An equipment tray slides some 590 mm into an underwater vehicle's pressure tube. Its front end needs a support that also holds the plug connection to the bow.

Heights are from the tube's axis. The tube is anodised, 144.4 mm in bore, and must not be scratched. Antenna sockets and their leads hang from its top, so keep below +60. The tray's end plate has two M5 nuts, 45 mm to each side at -8.

The connector is a 37-pin D-sub centred at +42. Its body is 57.7 x 10.7 mm, and two M3 posts with 8 mm studs stand 63.5 mm apart. A leak probe, 12 x 8 mm, fixed by one M3 screw, belongs at the bottom, on the tray's side, and its lead has to get round the end plate to the boards above.

About half of the 6 kg tray rests here. The place is dry. 20 a year.

Sliding on an anodised bore without marking it decides the material: acetal, which needs no grease and no separate pads. The load is only 3 × 9.81 = 29 N.

The disc is laser-cut from 9.53 mm sheet. It is 142.4 mm across, so it has 1 mm of play a side in the tube. The top is cut off flat at +58 to pass under the antenna sockets.

The posts' 8 mm studs pass the connector's 1 mm flange and have 7 mm of thread in the plastic itself, so no inserts are needed. The D-shaped opening is 0.35 mm larger all round than the connector's body.

Two windows, 88 x 18 mm above the axis and 60 x 26 below it, let the probe's lead through. The probe's thread sits at -66, near the lowest point. Two clearance holes at -8 take the M5 screws into the tray.

The part in CadQuery (millimetres):

```python
"""Fore disc."""

import math
import cadquery as cq

CLEAR = {3: 3.4, 4: 4.5, 5: 5.5}
DISC_R, DISC_T, DISC_TOP, DISC_SCREWS = 71.2, 9.53, 58, ((45, -8), (-45, -8))
LOW_WINDOW = (-35, 60, 26)
FORE_WINDOW = (19, 88, 18)
WINDOW_CORNER = 8
DSUB_HEIGHT, DSUB_SCREWS, DSUB_PLAY = 42, 63.5, 0.35  # 37-pin D-sub, DIN 41652 shell size 4
DSUB_BODY = (57.7, 10.7)
DSUB_CORNER = 2.6
PROBE_HEIGHT = -66


def dsub_cutout(size, grow):
    """The D of a connector's nose or body, so wide and high over its corners."""
    wide, high = size
    top = wide / 2 + DSUB_CORNER * (1 / math.tan(math.radians(40)) - 1)
    bottom = top - high / math.tan(math.radians(80))
    return (
        cq.Workplane("XY")
        .polyline([(-bottom, -high / 2), (bottom, -high / 2), (top, high / 2), (-top, high / 2)])
        .close()
        .offset2D(grow, "intersection")
        .extrude(DISC_T)
        .edges("|Z")
        .fillet(DSUB_CORNER + grow)
    )


def disc_blank(window):
    blank = cq.Workplane("XY").circle(DISC_R).extrude(DISC_T)
    for y, wide, high in (LOW_WINDOW, window):
        opening = (
            cq.Workplane("XY")
            .center(0, y)
            .rect(wide, high)
            .extrude(DISC_T)
            .edges("|Z")
            .fillet(WINDOW_CORNER)
        )
        blank = blank.cut(opening)
    return blank


FORE_DISC_THREADS = [(0, PROBE_HEIGHT, 3), *[(side * DSUB_SCREWS / 2, DSUB_HEIGHT, 3) for side in (1, -1)]]  # x, y, thread

# passes under the antenna sockets and their leads
above = cq.Workplane("XY").box(2 * DISC_R, DISC_R, DISC_T, centered=(True, False, False)).translate((0, DISC_TOP, 0))

disc = (
    disc_blank(FORE_WINDOW)
    .cut(above)
    .cut(dsub_cutout(DSUB_BODY, DSUB_PLAY).translate((0, DSUB_HEIGHT, 0)))
)
disc = disc.faces(">Z").workplane(origin=(0, 0, 0)).pushPoints(DISC_SCREWS).hole(CLEAR[5])
for x, y, d in FORE_DISC_THREADS:
    disc = disc.faces(">Z").workplane(origin=(0, 0, 0)).pushPoints([(x, y)]).hole(d)

result = disc
```
